A post at the back of a robot that carries a camera and radio on a smaller tube. Heights are from the ground; x and y from the post's own axis, x forward.

- Stands against the hull's rear wall at x 35. Two M8 bolts run along x at y 18, heights 300 and 350.
- A foot plate is welded round it from 391 to 399 and screwed to the deck.
- The inner tube, 60 × 50, enters from the top down to 560; two M8 cross bolts hold it along y, at 620 and 950. Plastic liners, 63.6 × 53.6 outside, fill the gap.
- Bolts are tightened through 12 mm spacer sleeves.
- A cable chain hangs on the rear face by two M3 screws at y ±9, height 470.
- Allow a 200 N snag at 1,050. 40 a year.

Standard box section does this job with almost no work, so I saw a length of 70 × 60 × 3 in 6061, from 250 to 996. It welds to its foot, and its 64 × 54 inside takes the liners with 0.2 mm a side.

A 200 N snag acts 651 mm above the foot: 130 N m, or about 9 MPa in the weaker direction. That is little even beside a weld, so the 3 mm wall is enough.

Thin walls do mind being squeezed by bolts. At each M8 the near wall has a 12.2 mm hole and the far wall only 9 mm. The sleeve passes the first and bears on the second from inside, so tightening doesn't crush the tube. Each hole is drilled 9 mm right through, then opened out in the near wall.

The lower end reaches 50 mm below the lower bolt. Two M3 threads in the rear wall hold the cable chain. The post is powder-coated after welding, with the M3 threads and the 12.2 mm holes plugged: a coat of 0.08 mm would clog the threads and leave the sleeves only 0.02 mm a side.

The model, in FreeCAD:

```python
"""Mast."""

import FreeCAD as App
import Part
from FreeCAD import Vector

MAST = (-792, -178)
MAST_SECTION = (70, 60)
MAST_FOOT = 250
MAST_TOP = 996
THREAD = {3: (0.5, 3.4, 5.5, 2.5), 4: (0.7, 4.5, 7, 3), 5: (0.8, 5.5, 8.5, 4), 6: (1, 6.6, 10, 5),
          8: (1.25, 9, 13, 6), 10: (1.5, 11, 16, 8), 12: (1.75, 13.5, 18, 10)}


def grid(us, vs):
    return [(u, v) for u in us for v in vs]


def drill(shape, places, d, depth, under=0):
    return shape.cut([Part.makeCylinder(d / 2, depth, point - normal * under, -normal) for point, normal in places])


def clear(shape, places, m, depth):
    """Clearance holes below the screws' heads."""
    return drill(shape, places, THREAD[m][1], depth)


def tap_through(shape, places, m, under, depth):
    return drill(shape, places, m, depth, under)


def on(face, level, points):
    """Places on a plane such as "+z" or "-y", each with the normal that points out of that plane."""
    axis = "xyz".index(face[1])
    normal = Vector(*[(1 if face[0] == "+" else -1) * (k == axis) for k in range(3)])
    return [(Vector(*p[:axis], level, *p[axis:]), normal) for p in points]


MAST_BOLTS = on("-x", -MAST_SECTION[0] / 2, grid((-160 - MAST[1],), (300, 350)))
MAST_WALL = 3
MAST_CORNER = 5
MAST_PINS = on("+y", MAST_SECTION[1] / 2, grid((0,), (620, 950)))
MAST_SLEEVE_D = 12
CHAIN_SCREWS = on("-x", -MAST_SECTION[0] / 2 - 4, grid((-9, 9), (470,)))


def box_section(size, wall):
    box = Part.makeBox(size[0] - 2 * wall, size[1] - 2 * wall, MAST_TOP - MAST_FOOT,
                       Vector(wall - size[0] / 2, wall - size[1] / 2, MAST_FOOT))
    return box.makeFillet(MAST_CORNER - wall, [e for e in box.Edges if e.BoundBox.ZLength > 1])


mast = box_section(MAST_SECTION, 0).cut(box_section(MAST_SECTION, MAST_WALL))
mast = clear(mast, MAST_BOLTS, 8, MAST_SECTION[0])
mast = clear(mast, MAST_PINS, 8, MAST_SECTION[1])
mast = drill(mast, MAST_BOLTS + MAST_PINS, MAST_SLEEVE_D + 0.2, MAST_WALL)
mast = tap_through(mast, CHAIN_SCREWS, 3, 4, MAST_WALL)

result = mast.removeSplitter()
Part.show(result)
```
